Please design the link that pulls a nail drill's collet shut. It lies inside the hollow spindle and spins with it at up to 30,000 rpm.

Take the collet's rear shoulder as datum, 3.97 mm across. From there the collet's M2.5 × 0.45 male thread reaches 8 mm back, the first 1 mm of it relieved. The collet is screwed up hard against your part and must stay tight in both directions of rotation, yet come out for replacement.

A slotted spring pin, 1.5 mm across and 8 mm long, crosses your part 19.0 mm behind the datum and brings the spring's pull, up to 85 N. The spindle's bore is 3.9 mm and ends 22.5 mm behind the datum with the jaws free. Your part can move back 0.7 mm from there. We build 20,000 a year.

The bore and its end set the envelope. At 3.7 mm across, the bar has 0.1 mm of room all round. At 21.5 mm long it still clears the bore's end by 0.3 mm when pulled fully back.

The load is light for steel. The weakest section is at the cross hole, about 5.35 mm², so 85 N gives 16 MPa. The thread and the pressed pin matter more, and 42CrMo4 suits both without hardening. The bar is turned, cross-drilled, reamed, tumbled and blackened.

The front is drilled 10.5 mm deep and tapped for 9 mm, more than the collet's 8 mm, so the collet tightens against the bar's end face and not in the bottom of the hole. That tight face keeps it from unscrewing in either direction. The 1.5 mm pin hole lies 19 mm back, in solid metal, with 1.75 mm left behind it.

The model, in CadQuery:

```python
"""Drawbar."""

import cadquery as cq

FRONT_BEARING, FRONT_BEARING_AT = (6, 13, 5), 16  # the spindle's front bearing (bore, outside, width); each _AT is a depth behind the drill's tip
PIN_D = 1.5
LOCK_AT = FRONT_BEARING_AT + FRONT_BEARING[2]
SPINDLE_AT = 1.5
ABUTMENT_L = 0.5
SEAT_L = 1
SPINDLE_SHOULDER = LOCK_AT - SPINDLE_AT
SPINDLE_SEAT = SPINDLE_SHOULDER + ABUTMENT_L + SEAT_L
CHUCK_SPRING = dict(wire=1.4, outer=9, active_coils=8, free_length=25.6, fitted_length=18)
STOPPER_AT = SPINDLE_AT + SPINDLE_SEAT + CHUCK_SPRING["fitted_length"]
STOPPER_L = 5
PIN_AT = STOPPER_AT + STOPPER_L / 2
COLLET_THREAD = 2.5
COLLET_PITCH = 0.45
GUIDE_TO = 24
DRAWBAR_AT, DRAWBAR_D, DRAWBAR_L = GUIDE_TO, 3.7, 21.5  # the collet is tightened against its end
DRAWBAR_TAP, DRAWBAR_DEEP = 9, 10.5


def drilled(d, depth):
    """A blind hole with the drill's point."""
    tip = depth + 0.3 * d
    return (
        cq.Workplane("XZ")
        .polyline([(0, 0), (d / 2, 0), (d / 2, -depth), (0.01 / 2, -tip), (0, -tip)])
        .close()
        .revolve(360, (0, 0), (0, 1))
    )


def cross_hole(d, depth):
    return (
        cq.Workplane("YZ", origin=(0, 0, -depth))
        .circle(d / 2)
        .extrude(DRAWBAR_D, both=True)
    )


drawbar = (
    cq.Workplane("XY")
    .circle(DRAWBAR_D / 2)
    .extrude(-DRAWBAR_L)
    .cut(drilled(COLLET_THREAD - COLLET_PITCH, DRAWBAR_DEEP))
    .cut(cq.Workplane("XY").circle(COLLET_THREAD / 2).extrude(-DRAWBAR_TAP))
    .cut(cross_hole(PIN_D, PIN_AT - DRAWBAR_AT))
)

result = drawbar
```
